- Carries a figure in front of a lifting carrier. It is level, and hidden under the figure.
- Datum: where the boom's axis meets the carrier's upright face, which is 25 mm high over its rounded edges. The axis leaves 22° off square, in plan, and the joint is permanent.
- Figure: two M8 studs hang down through upright sleeves at 118 and 178 mm from the datum. The sleeves are 14.9 mm outside and 24 mm long, and are fixed for good.
- Outer end: shut by a push-in plug with an 11.5 mm shank.
- Handling loads, one at a time: 150 N down at 198 mm, or 100 N sideways at 258 mm. Each shot also jolts the root; life 40,000 shots.
- 100 a year; mist falls on it.

Loads come from above and from the side, so a square tube suits: 20 x 20 x 1.5 mm, in S355, which takes a harder jolt than S235 before it bends for good. Its section modulus is about 607 mm³. The 150 N load makes 29.7 N m and 49 MPa at the root. At the inner sleeve hole the moment is 12 N m, and the stress 54 MPa even if the welded sleeve carries nothing. These are the handling loads only. The steel's grade does not lengthen the life of the root's weld: over 40,000 shots that depends on how far each jolt swings the stress, which is still to be measured.

At 20 mm high, the tube leaves room for a weld above and below on the 25 mm face, and lets the 24 mm sleeves stand out 2 mm at each side for theirs.

The root is sawn at 22°, so the cut sets the figure's heading without a bracket. The boom ends 198 mm from the datum. Between the outer 15 mm hole and the end there are 12.5 mm, just enough for the plug's shank.

The model, in CadQuery:

```python
"""Boom, along x, with its outer end towards +x and z up. The origin is on its axis, 238 mm out from the datum and so beyond its end."""

from math import cos, radians, sin
import cadquery as cq

TUBE, WALL, INNER_R = 25, 1.5, 0.5
ARM = 20
SLEEVE_HOLE = 15
SPIDER_AT, YAW = (112, -233, 255), 22  # middle of the figure's leg roots in the whole prop's axes, where the carrier's middle is y = 0; the boom's degrees off square
STUD_X = (-60, -120)
BOOM_NOSE = -40
BOOM_TAIL = (SPIDER_AT[1] + TUBE / 2) / cos(radians(YAW))


def square_tube(size, start, end, wall=WALL):
    plane = cq.Workplane("YZ").workplane(offset=start)
    outer = plane.rect(size, size).extrude(end - start).edges("|X").fillet(wall + INNER_R)
    inner = (
        plane.rect(size - 2 * wall, size - 2 * wall)
        .extrude(end - start)
        .edges("|X")
        .fillet(INNER_R)
    )
    return outer.cut(inner)


tail_plane = cq.Plane(
    origin=(BOOM_TAIL, 0, 0),
    xDir=(0, 0, 1),
    normal=(cos(radians(YAW)), sin(radians(YAW)), 0),
)
tail_waste = cq.Workplane(tail_plane).rect(4 * ARM, 4 * ARM).extrude(-2 * ARM)

stud_holes = (
    cq.Workplane("XY")
    .pushPoints([(x, 0) for x in STUD_X])
    .circle(SLEEVE_HOLE / 2)
    .extrude(ARM, both=True)
)

result = square_tube(ARM, BOOM_TAIL - ARM, BOOM_NOSE).cut(tail_waste).cut(stud_holes)
```
